We stack round splice cassettes in a wall box and need the bracket that holds them off the mounting plate, with room behind for coils of 3 mm fibre tube.

Datum: the centre of the plane on which the first cassette sits. The plate's face lies 41.5 mm behind it and takes four M4 screws at x ±41, y ±28, driven from the front before the cassettes go on. At the centre, an M5 clinch stud locates the cassettes. At y +20 stands an 8 mm post, held from behind by an M5 screw.

Up to four cassettes, 52 mm thick together, weigh about 0.6 kg loaded. The box hangs upright in a dry room. Quantity: 2,000 a year.

A hat section does this in one piece: a 64 x 76 mm face, two legs and two feet. It leaves 39.5 mm clear behind the face for tube, open at top and bottom.

The load is small. 6 N acting 67.5 mm off the plate gives 0.4 N m, or about 7 N of pull shared by the upper screws, 56 mm above the lower ones. I use 2 mm sheet, which also gives the clinch stud and the post's screw a firm seat.

The feet turn outward, to 98 mm overall, so a screwdriver reaches all four 4.5 mm holes past the face. The post's hole is 5.5 mm, the stud's 5.

The material is galvanised DX51D, laser-cut, bent and tumbled. In a dry room it needs no further coat.

The model, in OpenSCAD:

```openscad
// Carrier. Holds the cassettes off the plate, with room for spare tube behind them. Face on z = 0.

$fn = 96;
eps = 0.01;

T = 1.5;  // sheet
THICK = 2;  // thicker for the door and the carrier; every inside radius is one thickness
PLATE_BACK = 12;  // on standoffs in the back
PLATE_FACE = PLATE_BACK + T;
BOSS_Y = 20;
CARRIER_FACE = 55;
CARRIER_W = 64;
CARRIER_H = 76;
CARRIER_FOOT = 17;
CARRIER_SCREWS = [for (s = [-1, 1], y = [-28, 28]) [s * (CARRIER_W / 2 + 9), y]];
CLEAR_4 = 4.5;
CLEAR_5 = 5.5;

rise = CARRIER_FACE - PLATE_FACE;
outer = CARRIER_W / 2;  // outer face of the leg
inner = outer - THICK;
bend = 2 * THICK;  // outside radius

function arc(c, r, from, to, steps = $fn / 4) =
    [for (i = [0 : steps]) let (a = from + (to - from) * i / steps) c + r * [cos(a), sin(a)]];

module half_profile() {
    top = [outer - bend, -bend];  // bend centres
    foot = [inner + bend, -rise + bend];

    polygon(concat(
        [[0, 0]],
        arc(top, bend, 90, 0),
        arc(foot, THICK, 180, 270),
        [[outer + CARRIER_FOOT, -rise + THICK], [outer + CARRIER_FOOT, -rise]],
        arc(foot, bend, 270, 180),
        arc(top, THICK, 0, 90),
        [[0, -THICK]]
    ));
}

module hole(d) {
    translate([0, 0, -rise - eps])
        cylinder(d = d, h = rise + 2 * eps);
}

module carrier() {
    difference() {
        rotate([90, 0, 0])
            linear_extrude(CARRIER_H, center = true) {
                half_profile();
                mirror([1, 0]) half_profile();
            }

        hole(5);  // for an M5 self-clinching stud
        translate([0, BOSS_Y]) hole(CLEAR_5);
        for (p = CARRIER_SCREWS)
            translate(p) hole(CLEAR_4);
    }
}

carrier();
```
